Two identical plates, glued face to face, close the tail of a pusher aeroplane and carry its motor. Together they are 6 mm thick, to suit the tabs that enter them. The shaft's centre is the datum.

- The fuselage ends in a rounded oblong, 48 mm wide and 50 mm high, which reaches 27.9 mm from the centre on the diagonals.
- Four M3 tee nuts sit on the front face, on the diagonals at a radius of 20.7 mm. Barrel 4 mm, flange 9 mm.
- A 3 mm keel enters with two tabs, 7 mm high, 13 mm above and below the centre.
- Three motor leads of 3 mm must pass between the mount's diagonal arms, and cooling air must get out. The leads' plugs, 4.6 mm thick, are staggered and pass one after another.
- Loads: 15 N of thrust forward, 0.33 N m of torque.
- 6,000 plates a year.

Plywood glues well to foam and to the keel and spreads the nuts' pull, so each plate is 3 mm birch plywood, laser-cut to the fuselage's end section.

The nuts' holes are 4.3 mm. Their flanges reach 25.2 mm from the centre, which leaves 2.7 mm to the edge on the diagonals. The torque puts only 0.33 / (4 × 0.0207) = 4 N on each screw.

Slots of 3.3 × 7.3 mm take the keel's tabs. At each side, 14.5 mm from the centre, is a 9 mm hole. The three leads bundle to 6.5 mm, or 7.8 mm where a plug passes beside two leads, and use one of them; the other is left to the air. Both holes keep 5 mm of wood to the outer edge. There is also a 9 mm bore in the middle.

The pattern is the same left to right and top to bottom, so the two layers match with either face forward and either end up. A quarter turn is wrong: it puts the keel's slots at the sides.

The model, in FreeCAD:

```python
"""Firewall."""

import math
import FreeCAD as App
import Part
from FreeCAD import Vector

THRUST_Z = 119
POD_TAIL = (24, 94, 144, 3.2)  # the firewall stands here
PLY = 3
PLAY = 0.3
KEEL_TAB, KEEL_TAB_R = 7, 13
WIRE_HOLE_Y, WIRE_HOLE = 14.5, 9  # it keeps the motor's leads off the mount's arms
MOUNT_R = 20.7
MOUNT_BORE = 9
MOUNT_NUT = (3, 4, 9, 0.8, 5)


def oval(half, low, high, n, count=32):
    """The section of a pod, with y and z as a sketch's two axes."""
    points = []
    for k in range(count):
        s, c = math.sin(2 * math.pi * k / count), -math.cos(2 * math.pi * k / count)
        r = (abs(s) ** n + abs(c) ** n) ** (-1 / n)
        points.append(Vector(half * r * s, (low + high) / 2 - THRUST_Z + (high - low) / 2 * r * c, 0))
    curve = Part.BSplineCurve()
    curve.interpolate(Points=points, PeriodicFlag=True, Parameters=[float(k) for k in range(count + 1)])
    return Part.Face(Part.Wire([curve.toShape()]))


def hole(diameter, x, y):
    return Part.makeCylinder(diameter / 2, PLY + 2, Vector(x, y, -1))


wall = oval(*POD_TAIL).extrude(Vector(0, 0, PLY))

cuts = []
width, length = PLY + PLAY, KEEL_TAB + PLAY
for y in (-KEEL_TAB_R, KEEL_TAB_R):
    cuts.append(Part.makeBox(width, length, PLY + 2, Vector(-width / 2, y - length / 2, -1)))
for x in (-WIRE_HOLE_Y, WIRE_HOLE_Y):
    cuts.append(hole(WIRE_HOLE, x, 0))  # for the motor's leads and its cooling air
for k in range(4):
    angle = math.radians(45 + 90 * k)
    cuts.append(hole(MOUNT_NUT[1] + PLAY, MOUNT_R * math.cos(angle), MOUNT_R * math.sin(angle)))
cuts.append(hole(MOUNT_BORE, 0, 0))

result = wall.cut(cuts)
Part.show(result)
```
